Two spirit burners heat a table-top engine. This is the vessel that holds the alcohol. Heights are from the plate on which it stands loose.
- It holds at least 12 ml when two-thirds full. The lid's panel lies 14.3 mm up.
- The lid has a wall 45.3 mm across that drops inside the vessel. Its rim, 48.1 mm across, returns upward as a hook 0.35 mm thick, with an inner diameter of 46 mm, from 15.6 to 17.1 mm up.
- The joint with the lid must stay liquid-tight for good.
- The two burners stand with their centres 48.1 mm apart.
- A cotton wick, 12 mm wide, lies folded on the floor.
- The lid reaches about 70 °C. Alcohol must not rust the inside.
- 40,000 a year.

A tight, permanent joint in thin metal is a double seam, as on a food can. The cup is drawn in two steps from 0.35 mm DC01 steel, then tinned and lacquered against rust.

The body is 46 mm across and 17.5 mm high, with a 45.3 mm bore to fit the lid's wall. Up to the lid's panel it holds 1,612 mm² × 13.95 mm = 22.5 ml, so 15 ml at two-thirds full.

Its flange turns out and down as a hook that ends 16.0 mm up. The cup leaves the press with this flange still flat; the seaming rolls turn it down together with the lid's rim, and the program shows it after that. The lid's hook rises to 17.1 mm between this hook and the cup's wall, so the two overlap by 1.05 mm. Sealing compound fills the gaps at their tips.

The cup's hook is 47.4 mm across and stays inside the lid's rim. The corner at the floor has a 1 mm inside radius, about three thicknesses, so the sheet draws without tearing.

The part in CadQuery (millimetres):

```python
"""Burner cup, as it is after seaming. Its flange is turned down as the seam's body hook."""

import cadquery as cq

CAN_D, CAN_H, TIN = 46, 17.5, 0.35
SEAM_H, SEAM_GAP, FOLD_R = 2.3, 0.1, 0.15  # double seam: the hooks overlap by 1.05, and sealing compound fills the gaps at their tips

wall = CAN_D / 2 - TIN
hook, tip = CAN_D / 2 + TIN, CAN_H + 2 * TIN - SEAM_H + SEAM_GAP
base_r, fold_r = 1 + TIN, FOLD_R + TIN  # outer radii of the bends

result = (
    cq.Workplane("XZ")
    # can inside
    .moveTo(0, TIN)
    .lineTo(wall - 1, TIN)
    .tangentArcPoint((1, 1))
    .lineTo(wall, CAN_H - fold_r)
    .tangentArcPoint((fold_r, fold_r))
    # fold
    .lineTo(hook + TIN - fold_r, CAN_H)
    .tangentArcPoint((fold_r, -fold_r))
    .lineTo(hook + TIN, tip)
    .lineTo(hook, tip)
    .lineTo(hook, CAN_H - TIN - FOLD_R)
    .tangentArcPoint((-FOLD_R, FOLD_R))
    # can outside
    .lineTo(CAN_D / 2 + FOLD_R, CAN_H - TIN)
    .tangentArcPoint((-FOLD_R, -FOLD_R))
    .lineTo(CAN_D / 2, base_r)
    .tangentArcPoint((-base_r, -base_r))
    .lineTo(0, 0)
    .close()
    .revolve(360, (0, 0, 0), (0, 1, 0))
)
```
